We need the piece that joins a robotic hand to the customer's arm. The arm's face lies at z = 1.5, and x runs through the dowel.

Arm side: ISO 9409-1-50-4-M6, a 63 mm outside register, four M6 on a 50 mm circle at 45°, 135°, 225° and 315°, and a 6 mm dowel at 25 mm radius.

Hand side: a plastic cover whose underside stands at z = 11. Its ring-shaped spigot, 61.6 mm inside, reaches down to z = 4.3. It measures 69.6 mm outside, with lands at 70 mm: 16 mm wide at 270°, 8 mm wide at 25° and 115°. M2.5 inserts sit in it at z = 7.4, at 25°, 115° and 205°.

The hand must sit without play, go on one way round only, and come off with hex keys. Loads: 180 N straight away from the arm, or 9 N m of tilting. Mass matters. 20 a year.

The round register and socket call for turning; slits, pockets and holes are milled and drilled afterwards. Aluminium 6061-T6 keeps it light.

The disc is 86 mm across and 11 mm high. A 63 mm recess, 1.5 mm deep, finds the arm's register, and a 70 mm socket, 7 mm deep, takes the spigot. The M6 heads sit inside the spigot's ring.

To remove play, the rim is slit at 270° and an M3 screw draws the two jaws on to the wide land. A second slit, 0.6 mm high, parts the jaws from the floor; without it the floor would hold them open.

Three rim screws at 25°, 115° and 205° leave the fourth place empty, so the hand fits one way only. If the clamp held nothing, a pull through the middle would fall on the two that stand opposite each other, at 25° and 205°: 180 / 2 = 90 N each, and none on the third. Tilting asks more: if the hand tips over the socket's edge at 115°, 35 mm from the middle, the same two carry 9000 / (2 × 35) = 129 N each. Toward 70° it is worse: if the screw at 25° has play in its hole, the one at 205° holds alone against the edge at 115°, 35 × √2 = 49.5 mm away, with 9000 / 49.5 = 182 N. On the 3.4 mm² of an M2.5 screw that is 54 MPa, which steel bears easily. The cover's plastic is the weaker: an insert 3.5 mm across and 4 mm long presses on it with 182 / (3.5 × 4) = 13 MPa on average, more at its outer end, and only 7.4 − 1.75 − 4.3 = 1.35 mm lie under it. So load a printed cover with 9 N m toward 70°, the clamp screw loose, before the first hand goes out.

Between the screws the rim is hollowed from below, 5 mm wide and 10 mm deep, leaving 1.5 mm walls and a 1 mm top.

CAD program (FreeCAD, mm):

```python
"""Arm attachment."""

import FreeCAD as App
import Part
from FreeCAD import Vector
from math import cos, radians, sin

PITCHES = {1.6: 0.35, 2: 0.4, 2.5: 0.45, 3: 0.5, 4: 0.7, 5.5: 0.5}
DISC_D, DISC_H, SOCKET_D, SOCKET_H = 86, 11, 70, 7
FLANGE_PCD, FLANGE_PILOT, FLANGE_RECESS, FLANGE_BORE = 50, 63, 1.5, 31.5  # ISO 9409-1-50-4-M6
RIM_SCREW_Z, RIM_SCREW_ANGLES, RIM_SINK = 7.4, (25, 115, 205), 3.8  # three of four places: the hand goes on one way round only
CLAMP_SLIT, CLAMP_SEAT, CLAMP_Y, CLAMP_Z, CLAMP_TAPPED = 0.6, (11.5, -36), -39, 7.8, 9.5  # the rim is slit in front, and a screw draws it on to the spigot
CLAMP_NOTCH_R, CLAMP_ROOT_Y = 3, -22  # so far a second slit frees the rim from the floor
X = Vector(1, 0, 0)
Z = Vector(0, 0, 1)


def block(x, y, z):
    """A box between two limits on each axis."""
    return Part.makeBox(x[1] - x[0], y[1] - y[0], z[1] - z[0], Vector(x[0], y[0], z[0]))


def bore(shape, at, way, d, depth):
    return shape.cut(Part.makeCylinder(d / 2, depth, at, way))


def tapped(shape, at, way, d, depth, drilled):
    """A blind thread, with its core hole running on."""
    shape = bore(shape, at, way, d, depth)
    return bore(shape, at, way, d - PITCHES[d], drilled)


def turned(*points):
    """Revolves a half section of (diameter, z) about the z axis."""
    corners = [Vector(d / 2, 0, z) for d, z in points]
    return Part.Face(Part.makePolygon(corners + corners[:1])).revolve(Vector(0, 0, 0), Z, 360)


def swung(p, angle):
    a = radians(angle)
    return Vector(p[0] * cos(a) - p[1] * sin(a), p[0] * sin(a) + p[1] * cos(a), 0)


def arc_slot(r, width, first, last):
    """A slot along an arc about the origin, with round ends."""
    inner, outer, middle = r - width / 2, r + width / 2, (first + last) / 2
    arcs = [
        Part.Arc(swung((outer, 0), first), swung((outer, 0), middle), swung((outer, 0), last)),
        Part.Arc(swung((outer, 0), last), swung((r, width / 2), last), swung((inner, 0), last)),
        Part.Arc(swung((inner, 0), last), swung((inner, 0), middle), swung((inner, 0), first)),
        Part.Arc(swung((inner, 0), first), swung((r, -width / 2), first), swung((outer, 0), first)),
    ]
    return Part.Face(Part.Wire([arc.toShape() for arc in arcs]))


FLANGE_HOLES = [swung((FLANGE_PCD / 2, 0), 45 + 90 * k) for k in range(4)]
FLANGE_DOWEL = Vector(FLANGE_PCD / 2, 0, 0)
RIM_POCKETS, RIM_POCKET_W, RIM_POCKET_H = [(-25, 13), (37, 103), (127, 193)], 5, 10  # the rim is hollow from below between its screws

floor = DISC_H - SOCKET_H
disc = turned((FLANGE_BORE, FLANGE_RECESS), (FLANGE_PILOT, FLANGE_RECESS), (FLANGE_PILOT, 0.5), (FLANGE_PILOT + 1, 0), (DISC_D - 2, 0), (DISC_D, 1), (DISC_D, DISC_H - 1), (DISC_D - 2, DISC_H),
              (SOCKET_D + 1, DISC_H), (SOCKET_D, DISC_H - 0.5), (SOCKET_D, floor), (FLANGE_BORE, floor))
for at in FLANGE_HOLES:
    disc = bore(disc, at, Z, 6.6, floor)
disc = bore(disc, FLANGE_DOWEL, Z, 6, floor)
for angle in RIM_SCREW_ANGLES:
    at = swung((DISC_D / 2, 0), angle) + Z * RIM_SCREW_Z
    inward = swung((-1, 0), angle)
    disc = bore(disc, at, inward, 2.7, 10)
    disc = bore(disc, at, inward, 5, RIM_SINK)
for first, last in RIM_POCKETS:
    disc = disc.cut(arc_slot((DISC_D + SOCKET_D) / 4, RIM_POCKET_W, first, last).extrude(Z * RIM_POCKET_H))
disc = disc.cut(block((-CLAMP_SLIT / 2, CLAMP_SLIT / 2), (-DISC_D, 0.5 - SOCKET_D / 2), (0, DISC_H)))
disc = disc.cut(block((-DISC_D, DISC_D), (-DISC_D, CLAMP_ROOT_Y), (floor, floor + CLAMP_SLIT)))
notch = block((CLAMP_SEAT[0], DISC_D), (-DISC_D, CLAMP_SEAT[1]), (floor, 2 * DISC_H))
notch = notch.makeFillet(CLAMP_NOTCH_R, [e for e in notch.Edges if e.BoundBox.XLength > 1])
disc = disc.cut(notch)
disc = bore(disc, Vector(CLAMP_SEAT[0], CLAMP_Y, CLAMP_Z), X * -1, 3.2, CLAMP_SEAT[0])
disc = tapped(disc, Vector(0, CLAMP_Y, CLAMP_Z), X * -1, 3, CLAMP_TAPPED, CLAMP_TAPPED + 1.5)

result = disc.removeSplitter()
Part.show(result)
```
